Between a cord's end bob and a badge strap hangs this connector, closed in place at final assembly; the datum is the centre of the bob's cross hole, with x down toward the strap. The bob is a 7.8 mm ball centred 0.5 mm above that hole, which is 3.2 mm wide in the middle and 3.6 mm at its mouths and is crossed by a 2.4 mm bore that the connector should stay out of. The strap has an eyelet with a 3.75 mm opening, whose centre lies 7.2 mm below the strap's top edge, and that edge mustn't rub on the bob; a tug can reach 30 N, sweat and rain must leave no rust, and one is needed for each of 500,000 reels a year.

A bent wire does this in one piece: a triangle whose two ends enter the ball from opposite sides. They stop 2.4 mm apart, at the edge of the bore.

The length follows from the strap. The ball reaches 3.4 mm below the datum and the strap's edge lies 7.2 mm above its eyelet. With 11.2 mm to the middle of the wire at the apex, the edge clears the ball by 0.6 mm when the eyelet is centred on the wire. The apex is bent to 2 mm on the wire's middle line, so the eyelet centres itself there, and the corners to 1.5 mm. Beside the ball the sides are 8.2 mm apart, which clears its 7.8 mm.

The wire is 1.5 mm low-carbon steel, soft enough to close at assembly. If each end carries 15 N at its tip, the corner sees 15 x 3.64/0.331 = 165 MPa. Nickel plating follows cropping, so the cut ends are covered too.

The model, in OpenSCAD:

```openscad
// Link.

$fn = 96;

WIRE_D = 1.5;
LINK_L = 11.2;
LINK_ANGLE = 20;
CORNER_R = 1.5;
APEX_R = 2;
LINK_GAP = 2.4;

eps = 0.01;

side = (LINK_L - APEX_R * (1 - sin(LINK_ANGLE)) - CORNER_R * (1 + sin(LINK_ANGLE))) / cos(LINK_ANGLE);
prong = side * sin(LINK_ANGLE) + (APEX_R - CORNER_R) * cos(LINK_ANGLE) - LINK_GAP / 2;

// Where the prongs end, and where the sides meet the corners
prong_y = LINK_GAP / 2 + prong;
corner_x = CORNER_R * (1 + sin(LINK_ANGLE));
corner_y = prong_y + CORNER_R * cos(LINK_ANGLE);

// Wire along z, from the origin
module wire(length) {
    cylinder(h = length, d = WIRE_D);
}

// Wire bent about the z axis, counterclockwise from the angle start
module bend(r, start, sweep) {
    rotate([0, 0, start])
        rotate_extrude(angle = sweep)
            translate([r, 0])
                circle(d = WIRE_D);
}

// From one end in the bob: out to a corner, and along the side to the apex.
module half_link() {
    translate([0, -LINK_GAP / 2, 0])
        rotate([90, 0, 0])
            wire(prong + eps);

    translate([CORNER_R, -prong_y, 0])
        bend(CORNER_R, 180, 90 + LINK_ANGLE);

    translate([corner_x, -corner_y, 0])
        rotate([0, 90, LINK_ANGLE])
            translate([0, 0, -eps])
                wire(side + 2 * eps);
}

union() {
    half_link();
    mirror([0, 1, 0]) half_link();

    // Apex
    translate([LINK_L - APEX_R, 0, 0])
        bend(APEX_R, LINK_ANGLE - 90, 180 - 2 * LINK_ANGLE);
}
```
